- Closes the open cable way along one side of a gimbal's yoke and the motor housing below it.
- Datum: pan axis for distances out, tilt axis for heights.
- The face to cover runs from 117 mm out, up to height 28.5; slopes to 104.5 out at 41; straight up to 84; slopes to 84 out at 104.5; then level toward the pan axis.
- The motor housing is round, 54 mm across; the yoke is 24 mm wide.
- M2 threads: two on a 25.2 mm radius round the tilt axis, 22° either side of straight down; two at height 60 and two on the level top, 50 mm out, each pair 16 mm apart.
- The top end runs under a 54 mm round foot, in a slot 25 mm wide and 1.9 mm high over the level face. The yoke slides there, 12 mm inward and 3 mm outward.
- Two 2.5 mm harnesses, 5.2 mm apart, come down 20.25 mm from the pan axis at every position.
- A spring ring that holds a circuit board in the motor housing stands 0.4 mm proud of the face; the cover presses it home, against less than 20 N.
- Knocks and drizzle; no other working load. 150 needed yearly.

One strip of constant thickness can follow the whole face, so the cover is laser cut from 1.5 mm 5052-H32 and bent four times by 45°. This alloy bends without cracking at the 5 mm inside radius used.

In outline it matches what it covers: a 54 mm round end over the motor, narrowing to a 24 mm strip up the yoke.

The level end stops 24 mm from the pan axis. With the yoke 3 mm outward the end is at 27 mm, just at the foot's rim in the middle of the strip; its corners show a little.

With the yoke 12 mm inward the end would cut across the harnesses. A notch 9 mm wide and 11 mm deep then reaches out to 23 mm, past the harnesses' outer edge at 21.5 mm. Its width clears the pair, which is 7.7 mm over both. Until the yoke stands about 8 mm inward, the notch shows beyond the foot and can let drizzle in. There the cover misses its need, with up to 11 mm of the notch open over the cable way. Once the yoke is balanced, close what shows, the end's corners too, with waterproof tape 25 mm wide, lapped 5 mm up the foot, and renew it whenever the yoke is moved.

Six holes take M2 screws. The pair over the motor is 2.2 mm, with 0.1 mm of play to each side, and places the cover. That is too little for the four at height 60 and on the level top: they lie two and four bends away from the pair over the motor, and bending can shift them by some 0.2 mm, so that screws would miss their threads. These four are therefore 2.6 mm, with 0.3 mm of play to each side.

CAD program (OpenSCAD, mm):

```openscad
// Cable cover. The origin is on the tilt axis, 91 mm out from the pan axis; y points up and z outward.

$fn = 96;
eps = 0.01;

SIDES = [-1, 1];
CLEAR = 2.2;
HOUSING_D = 54;
HOUSING_LENGTH = 26;
HOUSING_SCREW_RADIUS = 25.2;
TILT_Z = 96;
TILT_X = 91;
COVER = 1.5;
COVER_BEND = 5;
YOKE_DEPTH = 24;
YOKE_Z = 192;
YOKE_THICKNESS = 8.5;
YOKE_CORNER = 20.5;
YOKE_TOP = YOKE_Z + YOKE_THICKNESS;
ARM_OUTSIDE = 13.5;
ARM_NECK = 42;
ARM_SLOPE = 28.5;
YOKE_SCREW_Y = 8;
COVER_END = 24;
COVER_TOP_SCREW = 50;
COVER_ARM_SCREW = 60;
COVER_SCREW_ANGLE = 22;
COVER_NOTCH = [9, 11, 1.5];
COVER_WIDE_HOLE = 2.6;  // the wide holes take up what the bends shift

function reversed(list) = [for (i = [len(list) - 1 : -1 : 0]) list[i]];
function unit(v) = v / norm(v);
function polar(radius, angle) = radius * [cos(angle), sin(angle)];

// The arc of a radius that rounds corner p between its neighbours a and b.
function corner_arc(a, p, b, radius) =
    let (
        u = unit(a - p),
        v = unit(b - p),
        half = acos(u * v) / 2,
        centre = p + unit(u + v) * radius / sin(half),
        first = p + u * radius / tan(half) - centre,
        start = atan2(first.y, first.x),
        sweep = (180 - 2 * half) * sign(u.y * v.x - u.x * v.y),
        steps = ceil($fn * abs(sweep) / 360)
    )
    [for (i = [0 : steps]) centre + polar(radius, start + sweep * i / steps)];

// A polygon of [u, v, radius] corners.
module filleted(corners) {
    n = len(corners);
    points = [for (c = corners) [c[0], c[1]]];
    polygon([
        for (i = [0 : n - 1])
            each corners[i][2] == 0
                ? [points[i]]
                : corner_arc(points[(i + n - 1) % n], points[i], points[(i + 1) % n], corners[i][2])
    ]);
}

// A hole down from the origin.
module plain_hole(d, depth) {
    translate([0, 0, -depth - eps])
        cylinder(d = d, h = depth + 2 * eps);
}

// The cover's outline, seen along the tilt axis.
module teardrop() {
    radius = HOUSING_D / 2;
    neck = [YOKE_DEPTH / 2, ARM_NECK];
    touch = polar(radius, atan2(neck.y, neck.x) - acos(radius / norm(neck)));
    half = [
        [touch.x, touch.y, 0],
        [neck.x, neck.y, 12],
        [neck.x, YOKE_TOP + COVER - TILT_Z, 0]
    ];
    circle(radius, $fn = 192);
    filleted(concat(half, [for (c = reversed(half)) [-c[0], c[1], c[2]]]));
}

// The face on which the cover lies, as [y, z, bend radius], or the face so much above it.
function cover_line(lift = 0) =
    let (
        top = YOKE_TOP - TILT_Z,
        turn = lift * tan(22.5),
        drop = HOUSING_LENGTH - ARM_OUTSIDE
    )
    [
        [-HOUSING_D / 2 - 1, HOUSING_LENGTH + lift, 0],
        [ARM_SLOPE + turn, HOUSING_LENGTH + lift, COVER_BEND + lift],
        [ARM_SLOPE + drop + turn, ARM_OUTSIDE + lift, COVER_BEND + COVER - lift],
        [top - YOKE_CORNER + turn, ARM_OUTSIDE + lift, COVER_BEND + lift],
        [top + lift, ARM_OUTSIDE - YOKE_CORNER + turn, COVER_BEND + lift],
        [top + lift, COVER_END - TILT_X, 0]
    ];

module yoke_cover() {
    difference() {
        intersection() {
            rotate([90, 0, 90])
                linear_extrude(2 * HOUSING_D, center = true)
                    filleted(concat(cover_line(0), reversed(cover_line(COVER))));
            linear_extrude(2 * TILT_X, center = true)
                teardrop();
        }
        for (side = SIDES) {
            spot = polar(HOUSING_SCREW_RADIUS, 270 + COVER_SCREW_ANGLE * side);
            translate([spot.x, spot.y, HOUSING_LENGTH + COVER])
                plain_hole(CLEAR, COVER);
            translate([YOKE_SCREW_Y * side, COVER_ARM_SCREW, ARM_OUTSIDE + COVER])
                plain_hole(COVER_WIDE_HOLE, COVER);
            translate([YOKE_SCREW_Y * side, YOKE_TOP + COVER - TILT_Z, COVER_TOP_SCREW - TILT_X])
                rotate([-90, 0, 0])
                    plain_hole(COVER_WIDE_HOLE, COVER);
        }
    }
}

// both harnesses come down through this once the yoke stands over 2.5 mm inward
module notch() {
    width = COVER_NOTCH[0];
    depth = COVER_NOTCH[1];
    corner = COVER_NOTCH[2];
    translate([0, YOKE_TOP + COVER - TILT_Z + eps, COVER_END - TILT_X])
        rotate([90, 0, 0])
            linear_extrude(COVER + 2 * eps)
                offset(r = corner)
                    square([width - 2 * corner, 2 * (depth - corner)], center = true);
}

difference() {
    yoke_cover();
    notch();
}
```
